- Lifts a basket of tissue cassettes out of a deep chamber with a gloved hand, then folds flat so that a second basket can stand on top.
- Datum: middle of the basket's underside, x along its length, z up.
- Pivots: 5.5 mm holes in the 0.76 mm end walls, whose outer faces are at x = ±80. The holes are at y = 0, z = 37.
- Inside the basket, a gap of up to 12 mm between cassette rows lies in line with the holes.
- Folded, it rests on the cover's ends at x = ±74. These are 49 mm high between 42 and 58 mm from the middle line, and 53 mm high nearer to it.
- The next basket's underside is at z = 53. The cover's plate is at z = 44.
- Level sensor tips begin at x = 91.4, all on one side of the middle line.
- Load: 10 N at the middle of the grip. Wax and solvents, about 60 °C.
- Two per machine, 800 a year.

A folding handle in one piece is simplest as bent wire: 3 mm stainless, a U with both ends turned inward. It needs no rivets, which would trap wax.

The reach is 52 mm. Folded to 15° above level, the grip then lies 50 mm from the middle line, on the cover's low shoulders, with its top at z = 52, 1 mm under the next basket. Upright, it leaves 44 mm above the cover for gloved fingers.

The legs are 172 mm apart, 4.5 mm clear of the end walls and 3.9 mm from the sensor tips. The handle can slide sideways by 4.5 mm, so it must be folded away from the sensors. The ends reach 7 mm inside the basket, so even pushed fully to one side the other end stays in its hole.

To fit it, each end is sprung out 8 mm. That takes 8 × 193,000 × 3.98 / (52³/3 + 52² × 86) = 22 N, or 22 × 52 / 2.65 = 430 MPa, which calls for hard-drawn wire. Lifting 10 N bends the grip to 10 × 172 / 4 / 2.65 = 162 MPa at most and draws the ends inward, not out.

The part in FreeCAD (millimetres):

```python
"""Basket handle. A folding bail, sprung into the basket's end walls.

Drawn level, with the grip toward +y. Origin: middle of the pivot line, 37 above the basket's underside.
"""

import math

import FreeCAD as App
import Part
from FreeCAD import Vector

BASKET_X = 80
BAIL_R = 52
BAIL_D = 3
SIDES = (-1, 1)


def bent(points, radius, d):
    edges = []
    start = points[0]
    for before, corner, after in zip(points, points[1:], points[2:]):
        a = (before - corner).normalize()
        b = (after - corner).normalize()
        half = a.getAngle(b) / 2
        setback = radius / math.tan(half)
        arc_start = corner + a * setback
        arc_mid = corner + (a + b).normalize() * (radius / math.sin(half) - radius)
        arc_end = corner + b * setback
        edges.append(Part.LineSegment(start, arc_start).toShape())
        edges.append(Part.Arc(arc_start, arc_mid, arc_end).toShape())
        start = arc_end
    edges.append(Part.LineSegment(start, points[-1]).toShape())
    path = Part.Wire(edges)
    section = Part.Wire(Part.Circle(points[0], points[1] - points[0], d / 2).toShape())
    return path.makePipeShell([section], True, False)


BASKET_GRIP = [Vector(s * x, y, 0) for s in SIDES for x, y in [(BASKET_X + 6, BAIL_R), (BASKET_X + 6, 0), (BASKET_X - 8, 0)][::s]], 5, BAIL_D

handle = bent(*BASKET_GRIP)

result = handle
Part.show(result)
```
